To trim a pool cleaner, its owner slides a small weight along the hose by hand, and it must then stay where it is put. The weight is a stainless sleeve of about 63 g, 47 mm outside, 44 mm inside and 37 mm long, which has to be carried without showing bare ends to a vinyl liner; the hose is soft, 43 mm over round corrugations that repeat every 5 mm. Expect sun, chlorinated water and a steady shake from the hose, and plan for 20,000 a year.

The case only has to hold 63 g and click along a soft hose, so it is a thin shell of UV-stabilised polypropylene from a two-plate mould.

It is 45 mm long and 51 mm across, flaring to 53.5 mm at the open end. The sleeve slides in from there and stops against a 3.2 mm lip. A bead then snaps behind it, which stands in by 0.4 mm over the sleeve's edge and by 0.8 mm from the bore just behind the bead. To strip off the core, its 46.2 mm circle must stretch by 1.6 mm, or 3.5%, which warm polypropylene bears, so the mould needs no slides.

The lip's hole is 43.8 mm and clears the hose. Three teeth, each 7 mm wide, reach in to a circle of 42 mm, which is 0.5 mm a side less than the corrugations. The hose dents under them as they pass. The teeth are 2.6 mm thick and drop between two corrugations, which holds the case until a hand moves it on by another 5 mm.

CAD program (OpenSCAD, mm):

```openscad
// Hose weight case.

$fn = 180;

BEAD = 0.45;  // snap bead in polypropylene
HOSE_D = 43;
CASE_L = 45;
CASE_D = 51;
CASE_FLARE_D = 53.5;
CASE_LIP = 3.2;
CASE_STEP_AT = 34;
CASE_STEP = 0.4;
CASE_TEETH = 3;
TOOTH_W = 7;
TOOTH_T = 2.6;
TOOTH_BITE = 0.5;
SLEEVE_D = 47;
SLEEVE_L = 37;

// The hose weight's inside as (radius, height): the sleeve lies between a bead and a lip.
function case_bore() =
    let (sleeve = SLEEVE_D / 2 + 0.05, roof = CASE_L - CASE_LIP, lip = HOSE_D / 2 + 0.4)
    [
        [sleeve + 0.8, 0],
        [sleeve - BEAD, roof - SLEEVE_L - 0.6],
        [sleeve + 0.35, roof - SLEEVE_L + 0.4],
        [sleeve, roof],
        [lip + 0.4, roof],
        [lip, roof + 0.4],
        [lip, CASE_L - 0.4],
        [lip + 0.4, CASE_L]
    ];

module case() {
    rotate_extrude()
        polygon(concat(case_bore(), [
            [CASE_D / 2 - 1.5, CASE_L],
            [CASE_D / 2 - 0.2, CASE_L - 1.5],
            [CASE_D / 2, CASE_STEP_AT],
            [CASE_D / 2 + CASE_STEP, CASE_STEP_AT],
            [CASE_D / 2 + CASE_STEP + 0.3, 6],
            [CASE_FLARE_D / 2 - 0.1, 3],
            [CASE_FLARE_D / 2, 0]
        ]));

    // Teeth in the lip: the hose dents under them as they click over its corrugations
    for (i = [0 : CASE_TEETH - 1])
        rotate([0, 0, i * 360 / CASE_TEETH])
            translate([HOSE_D / 2 - TOOTH_BITE, -TOOTH_W / 2, CASE_L - CASE_LIP / 2 - TOOTH_T / 2])
                cube([TOOTH_BITE + 1.5, TOOTH_W, TOOTH_T]);
}

case();
```
